On the back of a horn, air has to pass from a curved branch into a tuning slide. Take the branch's end as datum: the air leaves it heading upward and 15 degrees to the left. The slide's tube begins 71 mm to the left and 45 mm up, in the same plane, and runs straight to the left. Both neighbours have a 12 mm air way. The slide's tube fits over 13 mm tube for 6 mm, and a ring on the branch's end reaches 6 mm beyond it, also for 13 mm tube. The air is wet and at up to 0.2 bar, and the turn should be as gentle as the space allows. One per horn, 1,000 a year.

The two ends call for a turn of 75 degrees, and the only real choice is how gently to make it. The short side decides: the two lines cross about 47 mm from the branch, and the fitting there needs 6 mm of straight tube. A radius of 50 mm uses about 38 mm of that side and leaves 8 mm straight. A larger radius would soon run the curve into the fitting.

I bend it from drawn C260 brass tube, 13 mm outside with a 0.5 mm wall, so the bore matches its neighbours without a step. The tube is annealed and filled first to keep it round. The curve is made as two arcs that run into each other, both close to 50 mm in radius. About 27 mm of straight tube remains at the slide's end. The whole piece is about 100 mm long.

The part in FreeCAD (millimetres):

```python
"""F bend."""

from math import cos, tan
import FreeCAD as App
import Part
from FreeCAD import Vector

BORE, WALL = 12, 0.5
TUBE = BORE + 2 * WALL
F_SPAN = 60
REAR_X = 50
REAR_Y = 78
HOOP_JOINT, HOOP_JOINT_WAY = Vector(127, 93, 0), Vector(-7, 26, 0)
BEND_RADIUS = 50

# Corners of the centre line, from the hoop joint
first = HOOP_JOINT_WAY
second = Vector(92, REAR_Y + F_SPAN, 0) - HOOP_JOINT
end = Vector(REAR_X, REAR_Y + F_SPAN, 0) - HOOP_JOINT

way_in = Vector(first).normalize()
way_between = (second - first).normalize()
way_out = (end - second).normalize()

# The second bend starts where the first one ends
reach = BEND_RADIUS * tan(way_in.getAngle(way_between) / 2)
first_start = first - way_in * reach
first_end = first + way_between * reach
second_end = second + way_out * (second - first_end).Length


def bend(start, corner, stop):
    """Arc from start to stop, tangent to the lines that meet at the corner."""
    weight = cos((corner - start).getAngle(stop - corner) / 2)
    middle = (start + stop + corner * (2 * weight)) * (1 / (2 + 2 * weight))
    return Part.Arc(start, middle, stop).toShape()


# A centre line of straights and arcs
line = Part.Wire([
    Part.LineSegment(Vector(0, 0, 0), first_start).toShape(),
    bend(first_start, first, first_end),
    bend(first_end, second, second_end),
    Part.LineSegment(second_end, end).toShape(),
])


def rod(diameter):
    """Solid round rod along the centre line."""
    profile = Part.Wire([Part.makeCircle(diameter / 2, Vector(0, 0, 0), way_in)])
    return line.makePipeShell([profile], True, False)


result = rod(TUBE).cut(rod(BORE))
Part.show(result)
```
